- Drives the sliding boom of a welding robot's wrist along a hardened rack.
- Rack: module 1.5, 20 degree pressure angle, 17 wide. Its pitch line is 18 from the shaft's axis.
- Shaft: 14 mm, 30 long from its shoulder, with a 5 mm key fitted that stands 2 out of the shaft over 24 mm.
- Along the shaft, from the shoulder: the rack lies from 17 to 34, and the boom's side, against which it is screwed, is at 34. Nothing may rub there.
- Tooth force: 550 N steady, 1,600 N peak, reversing; 200 mm/s.
- It must not creep along the shaft.
- Dusty shop, light grease.
- Yearly need: 20.

A pitch radius of 18 at module 1.5 means 24 teeth. The teeth sit at the far end of a 30 mm hub, because the rack begins 17 from the shoulder. They are 16 wide and end at 33, which keeps 1 mm from the boom.

Peak load on one tooth is 1,600 / (16 × 1.5 × 0.337) = 198 MPa by the Lewis formula, and it reverses. I choose 42CrMo4, turned, broached and hobbed, then hardened and ground to match the hard rack. The teeth are thinned a little for backlash, so the fixed centre distance can't jam them.

The key carries 1,600 × 18 / 7 = 4,100 N, or 4,100 / (24 × 2) = 86 MPa on its side. The keyway runs the whole length, as a broach cuts it.

A set screw 9 from the shoulder bears on the key and stops the pinion from creeping. It sits in the plain hub, where 5.7 mm of wall remains over the keyway for its M5 thread.

The model, in CadQuery:

```python
"""R pinion."""

import math
import cadquery as cq

MODULE, TEETH = 1.5, 24
FACE, LENGTH = 16, 33
HUB, BORE = 30, 14
KEY, KEY_RISE = 5, 2.3  # keys to DIN 6885
PRESSURE_ANGLE = 20
BACKLASH = 0.12
SET_SCREW_UP = 9

pitch_r, angle = MODULE * TEETH / 2, math.radians(PRESSURE_ANGLE)
base_r, root_r, tip_r = pitch_r * math.cos(angle), pitch_r - 1.25 * MODULE, pitch_r + MODULE


def polar(radius, turn):
    return radius * math.cos(turn), radius * math.sin(turn)


def flank(radius, side, tooth=0):
    roll = math.acos(min(base_r / radius, 1))
    half = (math.pi * MODULE / 2 - BACKLASH) / (2 * pitch_r) + math.tan(angle) - angle - math.tan(roll) + roll
    return polar(radius, 2 * math.pi * tooth / TEETH + side * half)


toothing = cq.Workplane("XY", origin=(0, 0, LENGTH - FACE)).moveTo(*flank(root_r, -1))
for tooth in range(TEETH):
    toothing = (
        toothing.lineTo(*flank(base_r, -1, tooth))
        .threePointArc(flank(pitch_r, -1, tooth), flank(tip_r, -1, tooth))
        .threePointArc(polar(tip_r, 2 * math.pi * tooth / TEETH), flank(tip_r, 1, tooth))
        .threePointArc(flank(pitch_r, 1, tooth), flank(base_r, 1, tooth))
        .lineTo(*flank(root_r, 1, tooth))
        .threePointArc(polar(root_r, 2 * math.pi * (tooth + 0.5) / TEETH), flank(root_r, -1, tooth + 1))
    )
toothing = toothing.close().extrude(FACE)

keyway = cq.Workplane("XY").box(BORE / 2 + KEY_RISE, KEY, LENGTH, centered=(False, True, False))
set_screw = (
    cq.Workplane("YZ", origin=(HUB / 2, 0, SET_SCREW_UP))
    .circle(5 / 2)
    .extrude(-(HUB - BORE) / 2)
)

gear = (
    cq.Workplane("XY")
    .circle(HUB / 2)
    .extrude(LENGTH)
    .union(toothing)
    .faces("<Z")
    .workplane(origin=(0, 0, 0))
    .hole(BORE)
    .faces("<Z")
    .edges()
    .chamfer(0.5)
    .cut(keyway)
    .cut(set_screw)
)

result = gear
```
